Outer shell of a toy robot's drive gearbox; the same shell, turned over, serves the other side. Datum: output axis at x = y = 0, z outward from the vehicle's middle plane, mm.

- Cover meets it at z 12.4 with a 2 mm lip, and carries the output gear's inner journal and the pins' inner ends, that at x 15.3 in a round hole, the others in slots 0.4 mm longer along the row; three 2.6 x 8 tapping screws at (22.5, ±13) and (85, -13), heads at z 11.
- Holds four pins, 2 x 22, from z 12.7 at x 15.3, 29.7, 44.1, 58.5. Their gears, 21.3 across, end at z 22.2, 25.2, 28.2, 31.2.
- Output gear, 23.1 across: 8 mm journal ends at z 31.8; a 5 mm hexagon shaft passes out.
- Motor 20.4 x 15.4 (y) at (69.7, 8), face z 22.6, 2 mm shaft to z 34.4.
- Fixed by vertical 2.6 mm screws at x 22.5 and 84, z 38.5, on posts 1 mm below the axis.
- Room: radius 13.6 round the output, y ±17.1, x to 92.5.
- Greased after closing. 60,000 a year.

One ABS moulding holds the four pins and the output gear's outer journal, so their centres at this end depend on one tool. At the inner end the cover's tool sets the distance from the output gear to the pin at x 15.3. The other three pins have slots there, so their spacing still depends on this case, and on how squarely its seats hold them. Walls are 1.4 mm. The outline has a 13.4 mm nose radius and is 33.8 mm high, which leaves 0.2 mm to the room given.

The pins are pressed 0.02 mm tight into seats 3.2 mm long. They end at z 34.7, beyond the wall at 33, so their bosses stand out on the outside. Inside, stepped bosses stop 0.2 mm short of each gear.

The output journal runs in an 8.2 mm bore, and the shaft leaves through a 7 mm hole. The motor comes close to one side, so the wall is relieved there to about 1 mm. A 3 mm hole clears the end of its shaft.

Two ears, 2 mm thick, lie on the plane y = 0, so the case sits at the same height either way up. A slide cores their holes and a 4 mm grease hole.

CAD program (CadQuery, mm):

```python
"""Gearbox case."""

import math
import cadquery as cq

FINE_DRAFT = 0.6  # posts, ribs and bores
PIN_DRAFT = 0.5  # cored holes and sockets
ROOT_R = 0.4
RUN_FIT = 0.2  # on the diameter of moulded bearings
LEAD_IN = 0.5  # chamfers that guide a piece home
SCREW_L = 8
PILOT_D = 2.15
CLEAR_D = 2.9
BOSS_D = 5.6
BOX_L, BOX_H, BOX_NOSE_R, BOX_KNEE_X, BOX_Z0, BOX_Z1, BOX_WALL = 92, 33.8, 13.4, 18, 11, 33, 1.4
BOX_CORNER_R = BOX_WALL / 2
BOX_RIM = BOX_Z0 + BOX_WALL
GREASE_HOLE, GREASE_HOLE_D = (40, 17.4), 4
MODULE = 0.6
PINION_N = 12
WHEEL_N = 34
STEP_N = 14
OUTPUT_N = 37
STAGES = 4
GEAR_STEP = 3
GEAR_PLAY = 0.2
GEAR_PIN_D = 2
GEAR_PIN_L = 22
GEAR_PIN_Z = 12.7
GEAR_BOSS_D = 4.6
GEAR_PIN_SEAT_D, GEAR_PIN_SEAT = 1.98, 3.2  # the pins are pressed into the case
GEAR_PITCH, OUTPUT_PITCH = (MODULE * (teeth + STEP_N) / 2 for teeth in (WHEEL_N, OUTPUT_N))
GEAR_TOP_Z = BOX_Z1 - BOX_WALL - 2 * GEAR_PLAY
GEARS = [(OUTPUT_PITCH + (STAGES - 1 - k) * GEAR_PITCH, GEAR_TOP_Z - k * GEAR_STEP) for k in range(STAGES)]  # x and outer face, fastest first
JOURNAL_D = 8
JOURNAL_Z = 28.8
JOURNAL_END_Z = 31.8
SHAFT_HOLE_D = 7
MOTOR_D = 20.4
MOTOR_FLATS = 15.4
MOTOR_SHAFT_D = 2
MOTOR_RISE = 8
MOTOR_Z = 22.6
MOTOR_ANGLE = math.degrees(math.asin(MOTOR_RISE / (MODULE * (WHEEL_N + PINION_N) / 2)))
MOTOR_X = GEARS[0][0] + MOTOR_RISE / math.tan(math.radians(MOTOR_ANGLE))
BOX_SCREW_X, BOX_SCREW_Y = OUTPUT_PITCH + GEAR_PITCH / 2, 13
BOX_SCREWS = [(BOX_SCREW_X, BOX_SCREW_Y), (BOX_SCREW_X, -BOX_SCREW_Y), (BOX_L - 7, -BOX_SCREW_Y)]
EAR_XS, EAR_Z, EAR_W, EAR_T = (BOX_SCREW_X, 84), 38.5, 8, 2


def tan(degrees):
    return math.tan(math.radians(degrees))


def polar(r, degrees, about=(0, 0)):
    return about[0] + r * math.cos(math.radians(degrees)), about[1] + r * math.sin(math.radians(degrees))


def cones(r0, r1, z0, z1, at):
    """Upright cones, r0 at z0 and r1 at z1."""
    solids = [cq.Solid.makeCone(r0, r1, z1 - z0, cq.Vector(x, y, z0), cq.Vector(0, 0, 1)) for x, y in at]
    return cq.Workplane(obj=cq.Compound.makeCompound(solids))


def peg(tip_d, root_z, tip_z, at=((0, 0),), draft=FINE_DRAFT):
    """Drafted round posts, or the pins that core a hole, from root_z to their tips."""
    length = abs(tip_z - root_z)
    ends = [tip_d / 2 + length * tan(draft), tip_d / 2][:: 1 if tip_z > root_z else -1]
    return cones(*ends, min(root_z, tip_z), max(root_z, tip_z), at)


def rod(d, z0, z1, at=(0, 0)):
    return cq.Workplane("XY", origin=(*at, z0)).circle(d / 2).extrude(z1 - z0)


def cored(mouth_d, mouth_z, floor_z, at=((0, 0),)):
    """Pins for holes that narrow from their mouths."""
    return peg(mouth_d - 2 * abs(floor_z - mouth_z) * tan(PIN_DRAFT), mouth_z, floor_z, at, PIN_DRAFT)


def countersunk(d, mouth_z, at=((0, 0),), size=LEAD_IN):
    """A lead-in at the mouth of holes that open downward."""
    return cones(d / 2 + size, d / 2 - 0.1, mouth_z, mouth_z + size + 0.1, at)


def drafted(outline, height, draft=FINE_DRAFT):
    """An outline raised with draft and trimmed level at its height."""
    slab = cq.Workplane("XY", origin=(0, 0, outline.plane.origin.z)).box(300, 300, height, centered=(True, True, False))
    return outline.extrude(height + 1, taper=draft).intersect(slab)


def block(length, width, root_z, tip_z, at=(0, 0), draft=FINE_DRAFT):
    """A drafted rib, length x width at its tip."""
    grow = 2 * (tip_z - root_z) * tan(draft)
    return drafted(cq.Workplane("XY", origin=(*at, root_z)).rect(length + grow, width + grow), tip_z - root_z, draft)


def edges_at(body, z):
    """Its edges that lie level at this height."""
    return body.edges().filter(lambda edge: abs(edge.Center().z - z) < 0.01)


def beside_boss(edge):
    """Whether an upright edge joins a screw boss to the side wall."""
    c = edge.Center()
    return (
        abs(c.z - (rim + floor) / 2) < 1
        and BOX_SCREW_Y + 1 < abs(c.y) < BOX_H / 2 - 1
        and any(abs(c.x - x) < BOSS_D / 2 and c.y * y > 0 for x, y in BOX_SCREWS)
    )


def roots_on(body, z):
    """The edges round all that stands on its largest face at this height."""
    level = [f for f in body.faces("|Z").vals() if abs(f.Center().z - z) < 0.01]
    face = max(level, key=lambda f: f.Area())
    return body.newObject([edge for wire in face.innerWires() for edge in wire.Edges()])


def box_outline(inset, z, corner_r=0.0):
    r, high, end = BOX_NOSE_R - inset, BOX_H / 2 - inset, BOX_L - inset
    slope = math.degrees(math.atan2(BOX_H / 2, BOX_KNEE_X) - math.asin(BOX_NOSE_R / math.hypot(BOX_H / 2, BOX_KNEE_X)))
    knee = BOX_KNEE_X + inset * tan(slope / 2)
    outline = (
        cq.Workplane("XY", origin=(0, 0, z))
        .moveTo(*polar(r, 90 + slope))
        .threePointArc((-r, 0), polar(r, 270 - slope))
        .lineTo(knee, -high)
        .lineTo(end - corner_r, -high)
    )
    if corner_r:
        outline = (
            outline.tangentArcPoint((corner_r, corner_r))
            .lineTo(end, high - corner_r)
            .tangentArcPoint((-corner_r, corner_r))
        )
    else:
        outline = outline.lineTo(end, high)
    return outline.lineTo(knee, high).close()


def motor_outline(grow, z, at=(0, 0)):
    r, flat = MOTOR_D / 2 + grow, MOTOR_FLATS / 2 + grow
    half = math.sqrt(r**2 - flat**2)
    return (
        cq.Workplane("XY", origin=(*at, z))
        .moveTo(-half, -flat)
        .lineTo(half, -flat)
        .threePointArc((r, 0), (half, flat))
        .lineTo(-half, flat)
        .threePointArc((-r, 0), (-half, -flat))
        .close()
    )


rim, floor, pin_end = BOX_RIM, BOX_Z1 - BOX_WALL, GEAR_PIN_Z + GEAR_PIN_L
case = drafted(box_outline(0, rim), BOX_Z1 - rim)
case = case.cut(drafted(box_outline(BOX_WALL, rim, BOX_CORNER_R), floor - rim))
case = case.union(peg(BOSS_D, floor, rim, BOX_SCREWS))
case = case.edges().filter(beside_boss).fillet(BOX_CORNER_R)
case = edges_at(case, floor).fillet(ROOT_R)
case = case.cut(drafted(motor_outline(0.2, rim, (MOTOR_X, MOTOR_RISE)), MOTOR_Z + GEAR_PLAY - rim))  # room for the motor's flat
case = case.cut(
    cq.Workplane("XZ", origin=(GREASE_HOLE[0], BOX_H / 2 - BOX_WALL / 2, GREASE_HOLE[1]))
    .circle(GREASE_HOLE_D / 2)
    .extrude(1.5, both=True)
)

# bearing, the pins' bosses and the ears
case = case.union(rod(JOURNAL_D + 3.4, JOURNAL_Z, floor))
for x, z in GEARS[1:]:
    case = case.union(peg(GEAR_BOSS_D, floor, z + GEAR_PLAY, [(x, 0)]))
case = roots_on(case, floor).fillet(BOX_CORNER_R)
case = case.union(peg(GEAR_BOSS_D, floor, GEAR_TOP_Z + GEAR_PLAY, [(GEARS[0][0], 0)]))
case = case.union(peg(GEAR_BOSS_D, BOX_Z1, pin_end + 1, [(x, 0) for x, _ in GEARS]))
for x in EAR_XS:
    case = case.union(block(EAR_W, EAR_T - 0.08, BOX_Z1, EAR_Z + EAR_W / 2, (x, 0)))
case = roots_on(case, BOX_Z1).fillet(BOX_WALL / 4)
case = case.cut(cored(PILOT_D, rim, BOX_Z1, BOX_SCREWS))
case = case.cut(peg(CLEAR_D, BOX_Z1, rim + SCREW_L + 1, BOX_SCREWS))
for x, z in GEARS:
    case = case.cut(peg(GEAR_PIN_SEAT_D, z, pin_end - GEAR_PIN_SEAT, [(x, 0)], PIN_DRAFT))
    case = case.cut(rod(GEAR_PIN_SEAT_D, pin_end - GEAR_PIN_SEAT, pin_end, (x, 0)))
    case = case.cut(countersunk(GEAR_PIN_D, z + GEAR_PLAY, [(x, 0)], 0.3))
case = case.cut(peg(JOURNAL_D + RUN_FIT, JOURNAL_Z, JOURNAL_END_Z + GEAR_PLAY))
case = case.cut(countersunk(JOURNAL_D + RUN_FIT, JOURNAL_Z))
case = case.cut(rod(SHAFT_HOLE_D, JOURNAL_END_Z, BOX_Z1))
case = case.cut(rod(MOTOR_SHAFT_D + 1, floor, BOX_Z1, (MOTOR_X, MOTOR_RISE)))
for x in EAR_XS:
    case = case.cut(cq.Workplane("XZ", origin=(x, 0, EAR_Z)).circle(CLEAR_D / 2).extrude(EAR_T, both=True))

result = case
```
